Between a hopping robot's body and its two-axis hip sits a fork that turns with the body about the fore-and-aft axis. Origin: where the hip's axes cross; x right, y back, z up, mm.
- Rear disc, driven: face at y = 72.5, with an 8 mm hub standing 1.5 proud and, in its middle, a 5.2 mm screw head standing 3 proud.
- Front disc, idling: face at y = -30, with a 7 mm washer and a screw head standing 2.2 proud.
- Both discs: 28 across, eight M2.5 threads on a 22 circle, the first level with the axis.
- The body's flat underside is at z = 40, with M3 inserts at (±9.5, -21.5) and (±9.5, 64) and pegs 5 across, 1.6 long, at (0, 0) and (0, 42).
- The fork is lowered over both discs after they are in place.
- Loads: 5.5 N m about y, at the rear disc only; 5.5 N m about x; 450 N upward in the hardest landing.
- Quantity: two a year.

A U of sheet metal joins two parallel discs to a flat floor with no joints of its own. I use 5052-H32, 2.28 mm thick, which bends to a radius of its own thickness. It is laser-cut, bent and anodised.

The legs stand 102.5 mm apart inside and are 28 mm wide, like the discs. They end 4 mm past the axis, and an open notch of 8.2 mm lets the fork drop over the hub. Each leg so covers half its disc and takes five of the eight screws. At 5.5 N m they carry about 5,500 / (5 × 11) = 100 N each, and the outer two some 145 N, since half the circle is empty.

Two windows a leg save weight. The weakest row is the pair of small holes between them, where the rear leg bends at 24 MPa. The 5.5 N m about x becomes a pair of forces, 5.5 / 0.1025 = 54 N on each leg.

The screws to the body sit 8.5 mm from each leg, so the torque leaves the sheet before it can twist the long back.

The part in FreeCAD (millimetres):

```python
"""Hip fork, drawn upside down: its back, which meets the body, lies on z = 0 and its legs point up.

Here x runs back, y right and z down; the origin is at (0, 21.25, 40) as measured from the hip's axes.
"""

import math
import FreeCAD as App
import Part
from FreeCAD import Vector

M2_5_CLEAR = 2.7
M3_CLEAR = 3.4
PILOT_PLAY = 0.3
FORK_W, FORK_TIP, FORK_CORNER = 28, 4, 2
FORK_NOTCH, FORK_WINDOW, FORK_SMALL_HOLE = 8.2, (12, 5.5), 2.2
HIP_FORK_T, HIP_FORK_H, HIP_FORK_WINDOWS = 2.28, 40, (18.5, 27.5)
HIP_FORK_SCREWS = [(x, y) for x in (-9.5, 9.5) for y in (-21.5, 64)]  # close to the legs, where the torque comes in
HIP_FORK_PEGS, PEG_D = [(0, 0), (0, 42)], 5
SERVO_T = 41
SERVO_LUGS_T = 34
HORN_T = 4.5
HORN_GAP = 0.5
HORN_PCD = 22
HORN_HOLES = 8
FRAME_Y = -25
YOKE_BACK = 30
HORN_FACE = SERVO_T / 2 + HORN_GAP + HORN_T
ROLL_SERVO_Y = YOKE_BACK + SERVO_LUGS_T / 2
HIP_FORK_FRONT, HIP_FORK_REAR = FRAME_Y - HORN_GAP - HORN_T, ROLL_SERVO_Y + HORN_FACE
HIP_FORK_Y = (HIP_FORK_FRONT + HIP_FORK_REAR) / 2
FORK_SCREWS = [(HORN_PCD / 2 * math.cos(math.radians(a)), -HORN_PCD / 2 * math.sin(math.radians(a))) for a in range(0, 181, 360 // HORN_HOLES)]


def fork_leg_cuts(windows, length):
    """What is cut from the fork's legs: the horn's axis is the x axis, the tip points to +z."""
    start = -length / 2
    along = Vector(length, 0, 0)

    r = FORK_NOTCH / 2
    arc = Part.Arc(Vector(start, -r, 0), Vector(start, 0, -r), Vector(start, r, 0)).toShape()
    sides = Part.makePolygon([
        Vector(start, r, 0),
        Vector(start, r, FORK_TIP - 1),
        Vector(start, r + 2, FORK_TIP + 1),  # lead-in for the hub
        Vector(start, -r - 2, FORK_TIP + 1),
        Vector(start, -r, FORK_TIP - 1),
        Vector(start, -r, 0),
    ])
    cuts = [Part.Face(Part.Wire([arc] + sides.Edges)).extrude(along)]

    for y, z in FORK_SCREWS:
        cuts.append(Part.makeCylinder(M2_5_CLEAR / 2, length, Vector(start, y, z), Vector(1, 0, 0)))
    for at in windows:
        w, h = FORK_WINDOW
        window = Part.makeBox(length, w, h, Vector(start, -w / 2, -at - h / 2))
        cuts.append(window.makeFillet(1.5, [e for e in window.Edges if abs(e.Length - length) < 0.01]))
    for y in (-10, 10):
        cuts.append(Part.makeCylinder(FORK_SMALL_HOLE / 2, length, Vector(start, y, -sum(windows) / 2), Vector(1, 0, 0)))
    return cuts


def channel(inside, height, width, thickness, radius):
    """A sheet U: its back lies on z = 0, its legs stand at both ends of x."""
    y = -width / 2
    xi, xo = inside / 2, inside / 2 + thickness
    xc, zc = xi - radius, thickness + radius  # centre of the bends

    def line(x1, z1, x2, z2):
        return Part.LineSegment(Vector(x1, y, z1), Vector(x2, y, z2)).toShape()

    def bend(side, r):
        d = r * math.sqrt(0.5)
        return Part.Arc(
            Vector(side * xc, y, zc - r),
            Vector(side * (xc + d), y, zc - d),
            Vector(side * (xc + r), y, zc),
        ).toShape()

    side = Part.Wire([
        line(-xc, 0, xc, 0),
        bend(1, radius + thickness),
        line(xo, zc, xo, height),
        line(xo, height, xi, height),
        line(xi, height, xi, zc),
        bend(1, radius),
        line(xc, thickness, -xc, thickness),
        bend(-1, radius),
        line(-xi, zc, -xi, height),
        line(-xi, height, -xo, height),
        line(-xo, height, -xo, zc),
        bend(-1, radius + thickness),
    ])
    bent = Part.Face(side).extrude(Vector(0, width, 0))
    corners = [e for e in bent.Edges
               if e.CenterOfMass.z > height - 0.01 and abs(e.CenterOfMass.y) > width / 2 - 0.01]
    return bent.makeFillet(FORK_CORNER, corners)


HIP_FORK_HOLES = [(y - HIP_FORK_Y, x, M3_CLEAR) for x, y in HIP_FORK_SCREWS] + [(y - HIP_FORK_Y, x, PEG_D + PILOT_PLAY) for x, y in HIP_FORK_PEGS]
inside = HIP_FORK_REAR - HIP_FORK_FRONT
height = HIP_FORK_H
thickness = HIP_FORK_T
windows = HIP_FORK_WINDOWS
back_holes = HIP_FORK_HOLES

blank = channel(inside, height + FORK_TIP, FORK_W, thickness, thickness)
cuts = [c.translated(Vector(0, 0, height)) for c in fork_leg_cuts(windows, 2 * inside)]
for x, y, d in back_holes:
    cuts.append(Part.makeCylinder(d / 2, 3 * thickness, Vector(x, y, -thickness)))

result = blank.cut(cuts).removeSplitter()
Part.show(result)
```
